The head of a board feeder swivels on this part and is locked by squeezing it between a 24 degree cone in front and a 45 degree cup behind, both inside a 57 mm bore. From its centre, the supporting arm ends 16 mm out in a 24 mm hexagon with corners rounded to 3.5 mm and an axial M10 thread, and the joint between them must pass 40 Nm without turning. It is set by hand many times a day in wood dust, dry, and must not gall; 4,000 a year.

The 57 mm bore allows a ball of 56 mm. I forge it in 6061 aluminium and hard anodise it, which gives a dry surface that does not gall.

Friction under a screw head would not be a sure hold for 40 Nm, so the arm's hexagon sits 8 mm deep in a matching pocket. The ball is cut flat 24 mm from its centre. That leaves a face of 14.4 mm radius, about 1 mm outside the pocket's corners. Behind the pocket a 10 mm web with an 11 mm hole takes an M10 cap screw, which goes in from the far side through an 18 mm bore.

The forging parts at the equator square to the arm. There a band about 2.6 mm wide lies 0.03 mm under the sphere, so that the trimmed flash never rides on cone or cup.

The model, in CadQuery:

```python
"""Ball."""

import math
import cadquery as cq

BALL_R, BALL_FLAT, BALL_WEB, BALL_HEX_L = 28, 24, 10, 8
ACCESS_D = 18
HEX = 24


def bore(d, z0, z1):
    return cq.Workplane("XY", origin=(0, 0, z0)).circle(d / 2).extrude(z1 - z0)


def rounded_hexagon(flats, r):
    """The arm's end, and its seat in the ball; the corners lie toward y."""
    corner_r = flats / 2 / math.cos(math.radians(30))
    return cq.Sketch().regularPolygon(corner_r, 6).vertices().fillet(r)


def ball_seat():
    return rounded_hexagon(HEX + 0.1, 3.2)


def ball_forging():
    """z toward the arm; the band is where the flash is trimmed."""
    return (
        cq.Workplane("XY")
        .sphere(BALL_R)
        .intersect(bore(2 * (BALL_R - 0.03), -BALL_R, BALL_FLAT))
    )


seat = (
    cq.Workplane("XY", origin=(0, 0, BALL_FLAT))
    .placeSketch(ball_seat())
    .extrude(-BALL_HEX_L)
)

result = (
    ball_forging()
    .cut(seat)
    .cut(bore(11, 0, BALL_R))
    .cut(bore(ACCESS_D, -BALL_R, BALL_FLAT - BALL_HEX_L - BALL_WEB))
)
```
